Tray of a toy drone's removable battery; a lid closes the top.

y to the nose, z up from the belly:

- Cell: 30 x 53 x 9 mm, with 1.2 mm above it to swell and 1.1 mm of foam at each end. Its leads run forward to the charger.
- Charge board: 30.2 x 10 x 0.8 mm, upright, rear face at y 21.2, sockets on its front up to y 26.
- Bay: 33.2 mm wide, y -36.4 to 27.5, corner radii 1.5 (rear) and 4 (front), with recesses 26 mm wide out to y -38.4 and 29.5. Ledges behind these, z 1.55, |x| 8.9 to 12.8, can hold it.
- Finger wells, 15 mm wide, lie beyond both ends.
- The pack must go in only one way round, stay clear of the ground, and come out by hand with under 10 N on each catch.
- It must resist flame. 200,000 a year.

The cell decides the material: PC-ABS of V0 grade stops burning by itself, and is tough enough for moulded springs. Walls are 1 mm, and the floor starts at z 0.6, so the hull lands first.

A latch hangs from the rim at each end. Its neck is 11 mm wide and 1.05 thick at the root, which lies 9.2 mm above the barbs. Moving the 0.8 mm barbs clear strains it by 1.5 x 1.05 x 0.8 / 9.2² = 1.5% and takes about 7 N. Two barbs, one at each end of a 25 mm cross bar, keep the pack from rocking. Between them a lip gives the fingertip a hold.

A bulkhead separates cell and charger, so that the cell can't push on the board. It is open for 13 mm in the middle for the leads.

The front corners have a 4 mm radius and the rear ones 1.5, so the pack doesn't enter the bay backwards.

The model, in CadQuery:

```python
"""Battery case."""

import math
import cadquery as cq

WALL = 1.0
RIB_DRAFT = math.tan(math.radians(0.6))
CELL, CELL_SWELL = (30, 53, 9), 1.2  # 903050 pouch with its protection board, and the room over it
CELL_PAD_ROOM = 1.1
POWER_Y = 24
POWER_BODY = (9, 4, 6.4)
CHARGER = (30.2, 10, 0.8)
CHARGER_Y = POWER_Y - POWER_BODY[1] / 2 - CHARGER[2]
BULKHEAD_Y, BULKHEAD_GAP = CHARGER_Y - 0.2 - WALL, 13
CELL_Y = BULKHEAD_Y - CELL_PAD_ROOM - CELL[1] / 2
PACK_WIDTH, PACK_Y = 32.8, (CELL_Y - CELL[1] / 2 - CELL_PAD_ROOM - WALL, POWER_Y + POWER_BODY[1] / 2 + 0.3 + WALL)
PACK_Z = 0.6  # the pack lies back from the belly, so that the craft lands on its shell
CELL_Z = PACK_Z + WALL
CASE_Z = CELL_Z + CELL[2] + CELL_SWELL
LATCH_GAP, LATCH_THICK, LATCH_NECK, LATCH_WIDTH, LATCH_Z = 1.25, 0.95, 11, 25, 1.6
BARB, BARB_WIDTH, LIP, LIP_WIDTH = 0.8, 3.3, 1.4, 13.6
PACK_CORNERS = (1.5, 4)  # rear and front differ, so that the pack goes in one way round only
PACK_ENDS = [(PACK_Y[0], -1), (PACK_Y[1], 1)]


def outline(inset, z):
    """The sketch of the pack, moved inward by inset, at height z."""
    return (
        cq.Sketch()
        .rect(PACK_WIDTH - 2 * inset, PACK_Y[1] - PACK_Y[0] - 2 * inset)
        .vertices("<Y")
        .fillet(PACK_CORNERS[0] - inset)
        .reset()
        .vertices(">Y")
        .fillet(PACK_CORNERS[1] - inset)
        .reset()
        .moved(cq.Location(cq.Vector(0, sum(PACK_Y) / 2, z)))
    )


def pack_form(w):
    bottom = outline(w + RIB_DRAFT * (CASE_Z - PACK_Z - w), PACK_Z + w)
    return cq.Workplane("XY").placeSketch(bottom, outline(w, CASE_Z)).loft(ruled=True)


def across(profile, x0, x1):
    """Extrudes a profile (y, z) along x."""
    return cq.Workplane("YZ", origin=(x0, 0, 0)).polyline(profile).close().extrude(x1 - x0)


def rib(x, y, width, thick, tip, root):
    """A drafted rib, as drawn at its tip."""
    grow = 2 * RIB_DRAFT * (tip - root)
    return (
        cq.Workplane("XY", origin=(x, y, root))
        .rect(width + grow, thick + grow)
        .workplane(offset=tip - root)
        .rect(width, thick)
        .loft(ruled=True)
    )


def latch_face(z):
    """How far the latch's outer face stands from the end of the case."""
    return LATCH_GAP + LATCH_THICK + RIB_DRAFT * (LATCH_Z - z)


def latch_back(z):
    """The same for its inner face."""
    return LATCH_GAP - 0.2 * (z - PACK_Z) / (CASE_Z - WALL - PACK_Z)


def latch(y, way):
    """It hangs from the case's rim: a neck, a cross bar with a barb at each end, and between them a lip for the fingertip."""
    root, face, ears = CASE_Z - WALL, latch_face(LATCH_Z), LATCH_Z + 2.8
    along = lambda profile: [(y + way * out, z) for out, z in profile]
    leaf = [(-0.5, CASE_Z), (-0.5, root), (latch_back(root), root), (LATCH_GAP, PACK_Z), (face, PACK_Z), (face, LATCH_Z), (latch_face(CASE_Z - 0.6), CASE_Z - 0.6), (latch_face(CASE_Z) - 0.6, CASE_Z)]
    half = [(LATCH_WIDTH / 2, PACK_Z - 1), (LATCH_WIDTH / 2, ears), (LATCH_NECK / 2 + 0.1, ears + 1.2), (LATCH_NECK / 2, CASE_Z + 1)]
    tee = (
        cq.Workplane("XZ", origin=(0, 50, 0))
        .polyline(half + [(-x, z) for x, z in reversed(half)])
        .close()
        .extrude(100)
        .edges("|Y")
        .edges(cq.selectors.BoxSelector((-LATCH_NECK, -1, ears + 1), (LATCH_NECK, 1, ears + 1.4)))
        .fillet(1)
    )
    hook = across(along(leaf), -LATCH_WIDTH, LATCH_WIDTH).intersect(tee)
    for side in (-1, 1):
        edge = side * (LATCH_WIDTH - BARB_WIDTH) / 2
        barb = [(face - 0.4, LATCH_Z), (face + BARB, LATCH_Z), (face + BARB, LATCH_Z + 0.4), (face - 0.4, ears - 0.1)]
        hook = hook.union(across(along(barb), edge - BARB_WIDTH / 2, edge + BARB_WIDTH / 2))
    lip = (
        cq.Workplane("XY", origin=(0, y + way * (face + (LIP - 0.6) / 2), PACK_Z))
        .rect(LIP_WIDTH, LIP + 0.6)
        .extrude(LATCH_Z - PACK_Z)
        .edges("|Z")
        .fillet(0.5)
    )
    return hook.union(lip)


def make_battery_case():
    case = pack_form(0)
    for y, way in PACK_ENDS:  # pinched to let go
        case = case.union(latch(y, way))
    case = case.cut(pack_form(WALL))
    inner, outer = BULKHEAD_GAP / 2, PACK_WIDTH / 2 - 0.6
    for side in (-1, 1):  # bulkhead between the cell and the charge board
        case = case.union(rib(side * (inner + outer) / 2, BULKHEAD_Y + WALL / 2, outer - inner, WALL, CASE_Z, PACK_Z + WALL / 2))
    return case


result = make_battery_case()
```
